Lower half of a rotating jet head that propels a pool robot and reverses it at walls. Datum: spindle axis, and the top of the glide ring (z = 0).
- Turns on a fixed spindle, about 6.4 mm across, whose tip is at z 14.3 and carries a 9 mm washer.
- Fixed neck round the water inlet: 59.6 across, up to z 3.
- The upper half meets it at z 12.5, held by four 2.9 × 9.5 thread-forming screws at x ±50, y ±17 (the nozzle points to +y), their heads seated at z 15.7.
- Water: 3,500 L/h up through the neck, out of one side nozzle. The jet (1.7 N) must itself turn the head.
- Two tilting catches face each other across the head, on an axis at z 6, from radius 70.5 outward. Each has a stop lip at that height and an ear reaching to z 20. The head pushes the ear first, then meets the lip.
- Free radius: 75.7 at the lips, 78 at the ears' tops.
- 100,000 a year, always wet.

The head makes its own torque. The nozzle's channel is skewed by 20°, and a 1.5 mm vane holds the jet to it, so the jet's line passes 22.6 mm from the spindle: 1.7 N × 22.6 = 38 mN m.

Two teeth on the rim work the catches. The upper one, a finger out to radius 76, pushes the ear over. The lower one, a heel to radius 74, follows 34° behind and overlaps the lip by 3.5. Once stopped, the head leans on it with only about 0.5 N. The arrival is harder, and the finger takes it: at an estimated 0.5 m/s, with 0.12 kg behind it, the head brings 0.015 J. Over 1 mm of give that peaks at 30 N and bends the finger's root with about 34 MPa. Both are ridged on one side, so a catch that lands on them slides off.

ABS is strong enough for the steady push. It should stand a single blow of 34 MPa, but not surely thousands, so the finger must pass an endurance run on moulded parts before release.

Injection moulding forms the teeth, chamber and hub together, with steps in the parting line at the teeth. Above the heel the steel must draw upward, and the outer wall's lean of 1.5° would be an undercut of 6.5 × tan 1.5° = 0.17 there. So that patch of wall is filled out by 0.25 at the heel, running out to nothing at the seam, and leans 0.7° the other way. Its sides spread by 5° toward the seam, so that the two steels close on a slope. The outer wall and the floor are 2.2, the patch up to 2.45, the wall round the chamber 1.2 at the seam and 1.4 at the floor.

The hub runs on the spindle with 0.3 of play, and the base clears the neck by 0.4 a side: a wet gap instead of a seal. Three thin spokes carry the hub across the flow.

CAD program (CadQuery, mm):

```python
"""Head base. z = 0 is the seam with the upper half, 12.5 above the brief's datum.
HEAD_TOP and the constants that end in _Z are heights over the pool's floor, which lies 108 below that datum."""

import math
import cadquery as cq

SCREW_D = 2.9
PILOT_D = 2.45
PILOT_L = 8.2
BOSS_D = 6
PLINTH_Z = 106.5
BLEED_D, BLEED_Y = 2.5, 45  # holes that flood and drain the room round the chamber
HEAD_D, HEAD_Z, SEAM_Z, HEAD_TOP, HEAD_WALL = 125, 109.5, 120.5, 133, 2.2
NOZZLE_Y = 66
NOZZLE_W = 42
JET_W = 33
CHAMBER_D, JET_SKEW, SCREW_SEAT = 77, 20, 3.2  # the skewed jet of 1.7 N turns the head anticlockwise with 38 mN m, against 8 of friction
HEAD_SCREWS = [(x, y) for x in (50, -50) for y in (17, -17)]  # they hold the upper half
FINGER_R, FINGER_Z, FINGER_W, FINGER_T, FINGER_KEEL = 76, 127.2, (6.4, 4), 1.1, 1.7  # runs ahead of the heel and tilts the catch
HEEL_R, HEEL_T, HEEL_RIDGE, HEEL_W, HEEL_TURN = 74, 1.6, 2.3, (9.5, 5), -34  # the tooth that the catches stop; a catch that lands on its ridge turns the head aside
NECK_D = 59.6
GLIDE_T = 1.5
SPINDLE_D, HUB_Z, HUB_PLAY = 6.4, 122, 0.3  # the head turns on the fixed spindle
AXLE_Z = 114
ORIGIN, Z_AXIS = (0, 0, 0), (0, 0, 1)


def slope(degrees):
    return math.tan(math.radians(degrees))


def ruled(sections):
    """A ruled solid through pairs of (z, wire)."""
    return cq.Workplane(obj=cq.Solid.makeLoft([wire.moved(cq.Location((0, 0, z))) for z, wire in sections], True))


def drafted(outline, z0, z1, grow=0.0, draft=1.0):
    """A solid of that outline, grown by so much at z0 and narrowing toward z1."""
    ends = ((z0, grow), (z1, grow - abs(z1 - z0) * slope(draft)))
    return ruled([(z, outline(g)) for z, g in ends])


def oblong(x0, x1, y0, y1, r=0.0):
    """A rectangular outline that can be grown."""
    def outline(grow):
        wire = (
            cq.Workplane("XY", origin=((x0 + x1) / 2, (y0 + y1) / 2, 0))
            .rect(x1 - x0 + 2 * grow, y1 - y0 + 2 * grow)
            .val()
        )
        return wire.fillet2D(r + grow, wire.Vertices()) if r else wire
    return outline


def pad(x0, x1, y0, y1, z0, z1, r=0.0, draft=1.0):
    """A drafted block or pocket, at full size at z0."""
    return drafted(oblong(x0, x1, y0, y1, r), z0, z1, 0, draft)


def boss(d, z0, z1, draft=0.7):
    """A drafted round boss or hole, d across at z0."""
    height, base, way = abs(z1 - z0), cq.Vector(0, 0, z0), cq.Vector(0, 0, z1 - z0)
    if draft:
        return cq.Workplane(obj=cq.Solid.makeCone(d / 2, d / 2 - height * slope(draft), height, base, way))
    return cq.Workplane(obj=cq.Solid.makeCylinder(d / 2, height, base, way))


def pilot(z, way, depth=PILOT_L):
    """The cored hole for a thread-forming screw, with its lead-in."""
    return boss(PILOT_D, z, z + way * depth, 0.6).union(boss(SCREW_D + 0.1, z, z + way * 0.4, 45))


def turned(points):
    """A solid of revolution about z, from points (radius, z)."""
    return cq.Workplane("XZ").polyline(points).close().revolve(360, (0, 0, 0), (0, 1, 0))


def head_outline(grow):
    """A circle drawn out to the nozzle, which points to +y."""
    r = HEAD_D / 2
    touch = math.atan2(NOZZLE_Y, NOZZLE_W / 2) - math.acos(r / math.hypot(NOZZLE_W / 2, NOZZLE_Y))
    x, y, far = (r + grow) * math.cos(touch), (r + grow) * math.sin(touch), NOZZLE_Y + grow
    corner = x - (far - y) * math.tan(touch)
    return (
        cq.Workplane("XY")
        .moveTo(x, y)
        .lineTo(corner, far)
        .lineTo(-corner, far)
        .lineTo(-x, y)
        .threePointArc((0, -r - grow), (x, y))
        .close()
        .val()
    )


def chamber(grow):
    """The water's room inside the head, with its skewed way to the nozzle."""
    half, start = JET_W / 2 + grow, CHAMBER_D / 2 * math.sin(math.radians(JET_SKEW))
    corners = [(-half, start), (half, start), (half, NOZZLE_Y + 3), (-half, NOZZLE_Y + 3), (-half, start)]
    sketch = (
        cq.Sketch()
        .circle(CHAMBER_D / 2 + grow)
        .polygon([(x - (NOZZLE_Y - y) * slope(JET_SKEW), y) for x, y in corners])
        .clean()
    )
    return sketch.faces().val().outerWire()


def head_half(height, floor):
    """Lower half of the head from its seam at z = 0, with its half of chamber and nozzle."""
    room = (
        drafted(head_outline, 0, floor - height, -HEAD_WALL, 1.5)
        .edges("<Z")
        .fillet(1)
        .cut(drafted(chamber, 0, -height, 1.2, -0.8))
    )
    vane = pad(-0.75, 0.75, -26, -3, floor - height, 0, 0.5)  # holds the jet to its skew
    return (
        drafted(head_outline, 0, -height, 0, 1.5)
        .edges("<Z")
        .fillet(3)
        .cut(room)
        .cut(drafted(chamber, 0, floor - height, 0, 0.8))
        .union(vane.rotate(ORIGIN, Z_AXIS, -JET_SKEW).translate((0, NOZZLE_Y, 0)))
    )


def tooth(tip, widths, flat, ridge):
    """A tooth that tapers outward from the head's rim: flat on one side of z = 0, and ridged on the other."""
    sections = []
    for x, width in zip((HEAD_D / 2 - 1.5, tip), widths):
        corners = [(-width / 2, 0), (0.1 - width / 2, flat), (width / 2 - 0.1, flat), (width / 2, 0), (0, ridge)]
        sections.append(cq.Workplane("YZ", origin=(x, 0, 0)).polyline(corners).close().val())
    return cq.Workplane(obj=cq.Solid.makeLoft(sections, True)).intersect(
        turned([(0, -3), (tip - 0.4, -3), (tip - 0.1, 0), (tip - 0.4, 3), (0, 3)])
    )


def finger_root():
    """The tongue of the base that carries the finger, flush in a notch of the top's wall."""
    half = FINGER_W[0] / 2 + 0.2
    return pad(HEAD_D / 2 - HEAD_WALL, HEAD_D / 2 + 1, -half, half, 0, FINGER_Z + FINGER_T - SEAM_Z)


depth, heel, finger = SEAM_Z - HEAD_Z, AXLE_Z - SEAM_Z, FINGER_Z - SEAM_Z
floor, hub = HEAD_WALL - depth, HUB_Z - SEAM_Z

base = (
    head_half(depth, HEAD_WALL)
    .union(boss(NECK_D + 6, -depth, PLINTH_Z + GLIDE_T - SEAM_Z, 2))  # rests on the glide ring until the pump lifts it
    .cut(boss(NECK_D + 0.8, floor, -depth - 3, -0.6))
    .union(boss(SPINDLE_D + 4.6, floor, hub))
)
spoke = pad(0, CHAMBER_D / 2 + 0.5, -1.1, 1.1, floor, -0.8)
for i in range(3):
    base = base.union(spoke.rotate(ORIGIN, Z_AXIS, 90 + JET_SKEW + i * 120))
base = base.cut(boss(SPINDLE_D + HUB_PLAY + 0.1, floor, hub, 0.5))

for x, y in HEAD_SCREWS:
    base = base.union(boss(BOSS_D, 1 - depth, SCREW_SEAT - 2.2).translate((x, y, 0)))
    base = base.cut(pilot(SCREW_SEAT - 2.2, -1).translate((x, y, 0)))

for x in (BLEED_Y, -BLEED_Y):  # flood and drain the room round the chamber
    base = base.cut(boss(BLEED_D, floor, -depth, 0).translate((x, -30, 0)))

base = base.union(tooth(HEEL_R, HEEL_W, -HEEL_T, HEEL_RIDGE).translate((0, 0, heel)).rotate(ORIGIN, Z_AXIS, HEEL_TURN))
half = HEEL_W[0] / 2 + 0.2  # the wall above the heel is filled out, so that the steel there draws upward
base = base.union(
    pad(HEAD_D / 2 - 1, HEAD_D / 2 + 1, -half, half, heel, 0, draft=-5)
    .rotate(ORIGIN, Z_AXIS, HEEL_TURN)
    .intersect(drafted(head_outline, 0, heel, 0, -0.7))
)

base = base.union(finger_root().intersect(drafted(head_outline, 0, HEAD_TOP - SEAM_Z, 0, -0.6)))
base = base.union(tooth(FINGER_R, FINGER_W, FINGER_T, -FINGER_KEEL).translate((0, 0, finger)))
base = base.union(
    ruled([
        (z, oblong(HEAD_D / 2 - 1.5, x, -w, w)(0))
        for z, x, w in ((finger - 0.2, HEAD_D / 2 + 7.5, 1.1), (finger - FINGER_KEEL - 3, HEAD_D / 2 + 0.2, 1))
    ])
)

result = base
```
